When a switch's spring has thrown its cam over, this pin stops the cam by running against the end of a slot in the spring's guide. It sits 30 mm from the cam's shaft, across two 3 mm plates that must stay 3 mm apart there and have 5.6 mm holes; the guide between them is 2.5 mm thick, and its slot, 7.3 mm wide with 3.25 mm corner radii at the end, slides 15.7 mm past the pin and back at each throw. At rest the caged spring pulls with 300 N, each arrival adds a blow from a spring that stores 10 J, a flat spring seat rubs on the plates 6.5 mm from the pin's centre, a disc of 24 mm radius turns 0.3 mm behind them on the shaft, and 20,000 pins are needed a year.

No separate spacer fits here, because the guide needs the gap. The pin therefore spaces the plates itself: its middle is 3 mm long and 6.5 mm thick, and the shoulders at both ends bear on the plates. The guide keeps 0.5 mm of side play between them.

In the slot the pin has 0.4 mm on each side, and its radius matches that of the slot's corners.

The 5.5 mm ends fill the holes and are riveted outside. Their heads, 7.7 mm across, stay inside the line of the spring seat and 2 mm outside the disc's rim. The resting load shears two sections at 300 / (2 x 23.8) = 6 MPa; the rest is reserve for the blow, which has to be tested.

The pin is cold headed from 23MnB4 wire, which is soft enough to rivet at both ends, and zinc plated.

The part in FreeCAD (millimetres):

```python
"""Guide pin."""

import FreeCAD as App
import Part
from FreeCAD import Vector

CAM_T = 3
GUIDE_PIN_D = 6.5
PIN_STEP = 1
RIVET_D, RIVET_H = 1.4, 0.2  # a rivet head, in diameters of its shank
GUIDE_PIN = [(GUIDE_PIN_D - PIN_STEP, CAM_T), (GUIDE_PIN_D, CAM_T), (GUIDE_PIN_D - PIN_STEP, CAM_T)]

steps = GUIDE_PIN
rivets = (0, -1)

pin = []
z = 0
for d, length in steps:
    pin.append(Part.makeCylinder(d / 2, length, Vector(0, 0, z)))
    z += length
for end in rivets:
    d = steps[end][0]
    start = z if end else -RIVET_H * d
    pin.append(Part.makeCylinder(RIVET_D * d / 2, RIVET_H * d, Vector(0, 0, start)))

result = pin[0].multiFuse(pin[1:]).removeSplitter()
Part.show(result)
```
